- Function: close the magnetic flux behind a magnet ring in a flooded ring motor, and pass the ring's torque on to the rotor's cap.
- Magnet ring: radius 29.5 to 37.5, flat back, 24 poles. About 0.7 mWb returns behind it per metre of radial width.
- Cap, on the other face: flat, with two pegs of Ø2 × 1 mm at radius 32, opposite each other.
- Torque 0.2 N m at the peak.
- The rotor has little axial room: keep this piece as thin as the flux allows.
- Fresh and sea water, 0 to 40 °C.
- Needed: 640 a year.

Flux needs a magnetic metal, and sea water rules out bare mild steel. Ferritic stainless 430 is magnetic and resists rust better; a 40 µm epoxy coat covers it.

At 1 mm thick the ring carries 0.7 mWb/m / 1 mm = 0.7 T. Beside a peg hole the 8 mm width shrinks to 5.7, which raises this to about 1 T, still short of saturation at roughly 1.4 T. More thickness would only add length and mass to the rotor.

The outline follows the magnet, so no edge stands out into the water gap. The two holes are Ø2.3, which leaves 0.15 mm round each peg for coating and adhesive. The torque is only 0.2 / 0.0335 = 6 N at the mean radius, a trifle for a bonded face.

A flat ring with two holes is cut by laser from sheet without tooling, then tumbled so that the coat holds on its edges.

The model, in OpenSCAD:

```openscad
// Yoke.

$fn = 192;

YOKE = 1;
MAGNET_R = [29.5, 37.5];
PROP_PEG = 32;
BOND_GAP = 0.15;

eps = 0.01;

drive_pegs = [[PROP_PEG, 0], [-PROP_PEG, 0]];

// A plain ring about z.
module ring(inner, outer, z0, z1) {
    translate([0, 0, z0])
        linear_extrude(z1 - z0)
            difference() {
                circle(outer);
                circle(inner);
            }
}

module yoke() {
    difference() {
        ring(MAGNET_R[0], MAGNET_R[1], 0, YOKE);
        for (p = drive_pegs)
            translate([p[0], p[1], -eps])
                cylinder(r = 1 + BOND_GAP, h = YOKE + 2 * eps);
    }
}

yoke();
```
